The left battery of a combat robot stands in a bay that is still open at the front and on the outer side; a guard must close both, three a year. Distances run outboard from the robot's middle, forward from the wheel axis and up from the ground.
The pack, 34 × 73 × 39 mm and 180 g, fills 97 to 131 outboard, 52 to 125 forward and 15 to 54 up, with foam over the whole of both sides. An upright ends at 96 outboard, and a rail in line with the bay's outer side, at 132, ends 65 forward. The floor, at height 13, has M3 screw holes at (138, 71), (138, 121) and (100, 129). A lid at height 69 needs an M3 thread at (138, 121). A plastic wall stands at 144 outboard. A ram throws the pack forward with 350 N. It warms in use.

Nearly all the load goes forward, so the front wall is 5 mm thick while the side wall is only 2 mm. The front wall runs into the post that carries the lid, and that joint stiffens its outer end; a foot block holds the inner end. I estimate 30 MPa in it at 350 N, to be tested.

Walls, post and feet come out as one piece in powder-printed PA12, which is tough and needs no mould for three a year. Both walls stop at height 45, and only the post rises to 69. Its outer side lies at 142, 2 mm short of the plastic wall.

Printed threads would wear, so brass M3 inserts go into the three feet and the post's top. Each sits in a 4 mm hole in a block at least 8 mm wide. Two 14 × 20 mm openings in the side wall are there to let air to the pack, but they need openings in the foam too: whole, it covers the pack's outer side and shuts both. I am asking the foam's designer for two 14 × 20 mm openings in the outer piece, in line with the wall's, centred 86.5 and 105.5 forward at height 29. That leaves four fifths of the foam to hold the pack. Until it is cut, no air reaches the pack through this wall.

The model, in build123d:

```python
"""Battery cage left."""

from build123d import *

LEAD_IN = 0.5
INSERT = {3: (4, 4), 4: (5, 6)}  # heat-set inserts: hole, length
DECK_Z = 13  # top of the floor plate
TOP_Z = 69  # top of the rails
RAIL_T = 12
GEAR_X = 132
GEAR_FRONT = 65
LID_SCREW_Y = (57, 121)  # in the gearbox rail, in the cage's post
UPRIGHT_X, UPRIGHT_T = 88, 8
OUTER_X = UPRIGHT_X + UPRIGHT_T
BOSS_D = 8
PACK = (34, 73, 39)
PACK_Y = 88.5
CAGE_WALL, CAGE_TOP = 2, 45
CAGE_NOSE = 5  # the front wall, which stops the pack in a ram
CAGE_VENTS, CAGE_VENT_PITCH, CAGE_VENT = 2, 19, (14, 20)
UP = (Align.CENTER, Align.CENTER, Align.MIN)


def seat(at, along, d, depth, lead_in=LEAD_IN):
    """Cuts a flat-bottomed round seat with a chamfered mouth."""
    with Locations(Plane(origin=at, z_dir=along)):
        Cylinder(d / 2, depth, align=UP, mode=Mode.SUBTRACT)
        if lead_in:
            Cone(d / 2 + lead_in, d / 2, lead_in, align=UP, mode=Mode.SUBTRACT)


def outline(*corners):
    """A sketch through corners, rounded where they have a radius."""
    with BuildSketch() as shape:
        Polygon(*[corner[:2] for corner in corners], align=None)
        for x, y, radius in (corner for corner in corners if len(corner) == 3):
            fillet(shape.vertices().sort_by_distance((x, y, 0))[0], radius)
    return shape.sketch


RAIL_MID_X = GEAR_X + RAIL_T / 2
CAGE_FRONT = PACK_Y + PACK[1] / 2
CAGE_FEET = [(RAIL_MID_X, GEAR_FRONT + 6), (RAIL_MID_X, LID_SCREW_Y[1]), (OUTER_X + 4, CAGE_FRONT + BOSS_D / 2)]


def insert_seat(at, along):
    seat(at, along, INSERT[3][0], INSERT[3][1] + 2, 0)


def make_battery_cage_right():
    """It shuts the pack's bay ahead and outside. Drawn for the right, with outboard along +X; the left one is its mirror image, outboard along -X."""
    heel, post, toe = CAGE_FEET
    side, corner, nose, rear = GEAR_X + CAGE_WALL, post[0] + BOSS_D / 2, CAGE_FRONT + CAGE_NOSE, GEAR_FRONT + 2
    with BuildPart() as cage:
        extrude(Plane.XY.offset(DECK_Z) * outline((GEAR_X, rear), (side, rear), (side, post[1]), (corner, post[1]), (corner, nose, CAGE_NOSE), (OUTER_X, nose),
                                                  (OUTER_X, CAGE_FRONT), (GEAR_X, CAGE_FRONT)), CAGE_TOP - DECK_Z, dir=(0, 0, 1))
        for (x, y), top in ((heel, DECK_Z + BOSS_D), (post, TOP_Z)):
            with BuildSketch(Plane.XY.offset(DECK_Z)):
                with Locations(((GEAR_X + x + BOSS_D / 2) / 2, y)):
                    RectangleRounded(x + BOSS_D / 2 - GEAR_X, BOSS_D, 1.5)
            extrude(amount=top - DECK_Z)
        with Locations((*toe, DECK_Z)):
            Box(BOSS_D, BOSS_D, BOSS_D, align=UP)
        with BuildSketch(Plane.YZ.offset(GEAR_X)):  # air
            with Locations(((heel[1] + post[1]) / 2, (DECK_Z + CAGE_TOP) / 2)), GridLocations(CAGE_VENT_PITCH, 0, CAGE_VENTS, 1):
                RectangleRounded(*CAGE_VENT, 3)
        extrude(amount=CAGE_WALL, mode=Mode.SUBTRACT)
        for at in CAGE_FEET:
            insert_seat((*at, DECK_Z), (0, 0, 1))
        seat((*post, TOP_Z), (0, 0, -1), INSERT[3][0], 2 * INSERT[3][1], 0)
    return cage.part


make = make_battery_cage_right
about = Plane.YZ

with BuildPart() as mirrored:
    add(make())
    mirror(about=about, mode=Mode.REPLACE)

result = mirrored.part
```
